- Joins a bought swivel caster to the leg that raises and lowers it.
- Datum: the swivel's axis. The caster's top plate is 115 × 100 mm, with M10 holes at 85 × 70 mm.
- The leg is a 50 mm square tube that stands on the foot, its centre 56 mm ahead of the axis.
- The lift actuator pushes down right over the axis, through two lugs that stand on the foot within 20 mm of the axis sideways and 17 mm fore and aft.
- Loads: about 0.9 kN upward from the wheel, which trails the axis by 55 mm, and 860 N sideways at the floor, 240 mm below the foot.
- Wet concrete splashes it, and it is hosed down. Water must not stay in the leg.
- 60 a year.

The wheel's upward load goes into the actuator, and its 55 mm of trail adds only 50 N m, so the side knock sizes this plate. It twists the foot between caster and leg with 860 × 0.244 = 210 N m. Taken by this plate alone, 115 mm wide and 8 mm thick, that is about 90 MPa in shear. A 6 mm plate would reach some 157 MPa, beyond where S235 starts to yield.

The outline follows the caster's plate and then tapers forward round the leg, with 8 mm left for the weld. Four 11 mm holes match the caster. The front pair lies far enough out for its nuts to clear the leg.

A 12 mm hole inside the leg's outline drains it. The plate is laser-cut, welded to leg and lugs, and zinc plated with them, since paint would wear off a sliding leg.

The part in CadQuery (millimetres):

```python
"""Caster foot. Its origin is on the swivel's axis; the leg drains through it."""

import cadquery as cq

CASTER_Y = 1275
CASTER_PLATE, CASTER_HOLES, FOOT_T = (115, 100, 6), (85, 70), 8
LEG = 50
LEG_Y = CASTER_Y - 56
CLEARANCE = {3: 3.4, 4: 4.5, 5: 5.5, 6: 6.6, 8: 9, 10: 11, 12: 13.5}

w, depth, leg = CASTER_PLATE[0] / 2, CASTER_PLATE[1] / 2, LEG_Y - CASTER_Y
half = [(LEG / 2 + 8, leg - LEG / 2 - 8), (w, -depth), (w, depth)]

result = (
    cq.Workplane("XY")
    .polyline(half + [(-x, y) for x, y in half[::-1]])
    .close()
    .extrude(FOOT_T)
    .edges("|Z")
    .edges("<X or >X")
    .fillet(12)
    .edges("|Z")
    .edges("<Y")
    .fillet(10)
    .faces(">Z")
    .workplane(origin=(0, 0, 0))
    .pushPoints([(0, leg - 10)])
    .hole(12)
    .rarray(*CASTER_HOLES, 2, 2)
    .hole(CLEARANCE[10])
)
```
